- The running surface of a wheel that carries and turns pipes and vessels while they are welded.
- Sits on a cast-iron core 250 mm in diameter and 150 mm wide, and must not slip on it.
- Load 31 kN radial, at about 1 rpm, often standing still for long spells. Drive torque up to 1,200 N m.
- Work: steel, 350 to 2,500 mm in diameter, some of it stainless or machined. No marks allowed.
- Welding current must not pass from the work into the wheel.
- The drive's speed is worked out for a wheel 300 mm across.
- The nearest fixed plate facing the tread is 181 mm from the axis.
- 600 a year, for a dusty shop.

Metal would mark stainless work and conduct, so the tread has to be an elastomer, yet one that bears 31 kN on a narrow patch. Cast polyurethane of about 90 Shore A does that. It is poured round the blasted and primed core in a mould and bonds as it cures, so there is no separate ring to slip.

The 300 mm running diameter leaves a layer 25 mm thick. I expect it to give about 2.5 mm at full load, a tenth of its thickness. On a 350 mm pipe that makes a patch about 40 mm long and a mean pressure near 6.5 MPa; both are to be tested, as are flat spots after long standing.

The tread covers the core's full 150 mm. Its outer edges are rounded to 15 mm, which leaves a flat running face of 120 mm and keeps the load off the edges, where the layer would bulge and tear. A plain cylinder suits every work diameter.

The part in CadQuery (millimetres):

```python
"""Tread. Polyurethane, cured on the core while a mandrel through its bore centres it in the mould."""

import cadquery as cq

WHEEL_D = 300
WHEEL_W = 150
TREAD_FACE = 120
CORE_D = 250

result = (
    cq.Workplane("XY")
    .workplane(offset=-WHEEL_W / 2)
    .circle(WHEEL_D / 2)
    .extrude(WHEEL_W)
    .edges("%CIRCLE")
    .fillet((WHEEL_W - TREAD_FACE) / 2)
    .faces(">Z")
    .workplane(origin=(0, 0, 0))
    .hole(CORE_D)
)
```
